Design the backbone of an indoor robot's base. Datum: floor, centre plane, y rearward; mm.

- Battery 105 x 130 x 87, from y 4, underside 42.5 up; 3.5 free each side, a stop in front.
- Motor controller: M4 at (±33, -158.5/-37.5).
- Deck underside 133 up: M4 at (±75, -125/-24/110).
- Pivot bar, 20 diameter, crosses at y -15, 57 up, and brings up to 17 N m from a wheel.
- Brackets on side faces x ±60: M4 at y 20/58/96, 82 up. Screws at (±76, 9/69) below the deck need driver access.
- Springs, 24 diameter, at (±76.5, -85), reach the deck.
- Motor leads enter at y -85, 57 up, and are tied to the walls' insides at y -146, 79 up. Arm sleeves, 12 diameter, must land at y -50.5, 56.5 up.
- Skirt below, at 37: M4 at (±30, -22/112), (±46, -146). Nose skid: M3 at (0, -156/-138), front edge y -176.
- Floor sensors: M3 at y -136.7/-130.3, 50.3/56.7 up.
- Harnesses cross both walls.

Damp floors; 1,000 a year.

One folded trough can hold the battery and carry the side loads, so I cut it from 4 mm S235 by laser and bend it. At this thickness an M4 thread is one diameter long, and no nuts are needed.

The walls stand 120 mm apart outside and 112 inside, which leaves the battery its 3.5 mm each side. Their flanges reach x ±86 to carry the deck, with 7 mm holes for the screwdriver. The battery's stop is a 50 mm wide tab folded up from the floor.

Both walls have a 20.2 mm hole for the pivot bar, which is welded in before powder coating; the two walls together resist its moment. These holes end only 1.9 mm above the floor's bends, less than half the sheet's thickness, and if they were cut to size in the flat, bending would pull them out of round. The laser therefore cuts them at 16 mm, 4 mm clear of the bends, and they are bored to 20.2 mm after bending, through both walls in one setting. That takes off 2.1 mm all round, and with it any pull that is left. The model shows the bored holes, so in the flat pattern that is unfolded from it they must be reduced to 16 mm. Notches clear the springs, and windows open downward for the motor leads. Another window's sill, 56.5 mm up, stops each arm's sleeve. Grommet holes of 20 mm pass the harnesses. In front, a 24 mm wide tongue runs on to y -176 and backs the skid.

CAD program (build123d, mm):

```python
"""Pan. A trough for battery and driver; its walls carry arms, shelves and deck."""

from math import cos, radians, sin
from build123d import *

SIDES = (1, -1)  # left, right; the robot drives toward -y


def pairs(*spots):
    """Each spot and its mirror image across the centre plane."""
    return [(side * x, *rest) for x, *rest in spots for side in SIDES]


def grid(across, along, x=0, y=0):
    return [(x + i * across / 2, y + j * along / 2) for i in SIDES for j in SIDES]


SKIRT_TOP = 140
SKIRT_SCREWS = pairs((30, -22), (30, 112), (46, -146))
LID_T = 3
WHEEL_D = 114
AXLE_Y = -85
AXLE_Z = WHEEL_D / 2
SHEET = 4  # an M4 thread is one diameter long in it
PAN_LOW, PAN_HALF, PAN_FLANGE, PAN_FRONT, PAN_REAR = 37, 60, 86, -168, 130
DECK_TOP = SKIRT_TOP - LID_T
DECK_T = 4
DECK_LOW = DECK_TOP - DECK_T
DECK_SCREWS = pairs((75, -125), (75, -24), (75, 110))
GROMMETS, GROMMET_HOLE = [(-12, 104), (-124, 106)], 20  # y, z
MOTOR_WINDOW, MOTOR_WINDOW_TOP, MOTOR_WINDOW_IN = 20, 75, 46
MOTOR_TIE = (-146, 79)
TIE_PITCH = 8
TIE_HOLE = 3.5
SHELF_SCREWS = [(y, 82) for y in (20, 58, 96)]
BATTERY_FRONT = 4
BATTERY_TAB = (50, 30)
PAD_FITTED = 2
DRIVER, DRIVER_Y, DRIVER_FLANGE = (80, 112, 28), -98, 9
DRIVER_SCREWS = grid(66, DRIVER[1] + DRIVER_FLANGE, y=DRIVER_Y)
CLIFF_LENS = (-148, 39)
CLIFF_ANGLE = 45
CLIFF_HOLES = (16, 25)
CLIFF = Plane((0, *CLIFF_LENS), (1, 0, 0), (0, -sin(radians(CLIFF_ANGLE)), -cos(radians(CLIFF_ANGLE))))
CLIFF_SCREWS = [tuple(CLIFF.from_local_coords((0, 0, -deep)))[1:] for deep in CLIFF_HOLES]
BOARD_AT = (119, 39)
BOARD_HOLES = grid(86, 60)
BOARD_FIXINGS = [spot for x, y in pairs(BOARD_AT) for spot in grid(*(2 * size for size in BOARD_HOLES[0]), x, y)]
ACCESS_D = 7  # holes in the pan's flanges, for the driver of the boards' inner screws
ARM_L = 70
ARM_PIVOT_Y = AXLE_Y + ARM_L
DROOP = 4.1
BAR_D = 20
BAR_PLAY = 0.2  # the bar's holes are laser-cut at 16 in the flat, and bored to this fit after bending
SPRING = dict(wire=3, outer=24, coils=6, free=64.5)  # 14.9 N/mm; 82 N at ride height, 7 N at full droop
SLEEVE_D = 12
SLEEVE_AT = (-35, 8)
SLEEVE_WINDOW = (20, 25, 3)
DROOP_STOP = Vector(0, ARM_PIVOT_Y, AXLE_Z - SLEEVE_D / 2) + Vector(0, *SLEEVE_AT).rotate(Axis.X, DROOP)
SKID_FRONT = -176
SKID_SCREWS, SKID_SEAT_W = [(0, -156), (0, -138)], 24


def level(z):
    return Plane.XY.offset(z)


def strip(t, *points):
    """The section of a sheet t thick along a centre line, bent to an inside radius of t."""
    points = [Vector(p) for p in points]
    normals = [(b - a).normalized().rotate(Axis.Z, 90) for a, b in zip(points, points[1:])]
    out = [(a + b) * (t / 2 / (1 + a.dot(b))) for a, b in zip(normals[:1] + normals, normals + normals[-1:])]
    section = Face(Wire.make_polygon([p - o for p, o in zip(points, out)] + [p + o for p, o in zip(points, out)][::-1]))
    for k in range(1, len(points) - 1):
        inward = out[k] if normals[k - 1].cross(normals[k]).Z > 0 else -out[k]
        for corner, radius in ((points[k] + inward, t), (points[k] - inward, 2 * t)):
            section = section.fillet_2d(radius, [section.vertices().sort_by_distance(corner)[0]])
    return section


def holes(plane, spots, d, depth):
    with BuildSketch(plane, mode=Mode.PRIVATE) as circles:
        with Locations(*spots):
            Circle(d / 2)
    extrude(circles.sketch, amount=depth, both=True, mode=Mode.SUBTRACT)


def tie_holes(*spots):
    return [(x + side * TIE_PITCH / 2, y) for x, y in spots for side in SIDES]


wall, floor, top = PAN_HALF - SHEET / 2, PAN_LOW + SHEET / 2, DECK_LOW - SHEET / 2
tab_y = BATTERY_FRONT - PAD_FITTED - SHEET / 2
with BuildPart() as pan:
    with BuildSketch(Plane.XZ.offset(-PAN_REAR)):
        add(strip(SHEET, (-PAN_FLANGE, top), (-wall, top), (-wall, floor), (wall, floor), (wall, top), (PAN_FLANGE, top)))
    extrude(amount=PAN_REAR - PAN_FRONT)
    with BuildSketch(level(PAN_LOW)):  # a tongue of the floor backs the skid
        with Locations((0, PAN_FRONT)):
            RectangleRounded(SKID_SEAT_W, 2 * (PAN_FRONT - SKID_FRONT), SHEET)
    extrude(amount=SHEET)
    with BuildSketch(level(PAN_LOW)):  # the battery's stop is folded up out of the floor
        with Locations((0, tab_y - 3 * SHEET)):
            RectangleRounded(BATTERY_TAB[0] + 2 * SHEET, BATTERY_TAB[1] + 4 * SHEET, 1, align=(Align.CENTER, Align.MIN))
    extrude(amount=SHEET, mode=Mode.SUBTRACT)
    with BuildSketch(Plane.YZ):
        add(strip(SHEET, (tab_y - 3 * SHEET, floor), (tab_y, floor), (tab_y, PAN_LOW + BATTERY_TAB[1])))
    extrude(amount=BATTERY_TAB[0] / 2, both=True)
    with BuildSketch(Plane.YZ):
        with Locations((AXLE_Y, DECK_LOW)):  # way for the springs
            RectangleRounded(SPRING["outer"] + 8, 6 * SHEET, 1.5)
        with Locations((DROOP_STOP.Y, DROOP_STOP.Z)):  # the arm's sleeve comes down on this window's sill
            RectangleRounded(*SLEEVE_WINDOW, align=(Align.CENTER, Align.MIN))
    extrude(amount=PAN_FLANGE, both=True, mode=Mode.SUBTRACT)
    with BuildSketch(Plane.YZ.offset(MOTOR_WINDOW_IN), Plane.YZ.offset(-PAN_FLANGE)):  # the motors' leads swing clear of these windows' edges
        with Locations((AXLE_Y, MOTOR_WINDOW_TOP)):
            RectangleRounded(MOTOR_WINDOW, MOTOR_WINDOW_TOP, 6, align=(Align.CENTER, Align.MAX))
    extrude(amount=PAN_FLANGE - MOTOR_WINDOW_IN, mode=Mode.SUBTRACT)
    for spots, d in ((GROMMETS, GROMMET_HOLE), ([(ARM_PIVOT_Y, AXLE_Z)], BAR_D + BAR_PLAY), (tie_holes(MOTOR_TIE), TIE_HOLE), (SHELF_SCREWS, 4), (CLIFF_SCREWS, 3)):
        holes(Plane.YZ, spots, d, PAN_HALF)
    holes(level(PAN_LOW), SKIRT_SCREWS + DRIVER_SCREWS, 4, SHEET)
    holes(level(PAN_LOW), SKID_SCREWS, 3, SHEET)
    holes(level(DECK_LOW), DECK_SCREWS, 4, SHEET)
    holes(level(DECK_LOW), [(x, y) for x, y in BOARD_FIXINGS if abs(x) < PAN_FLANGE], ACCESS_D, SHEET)

result = pan.part
```
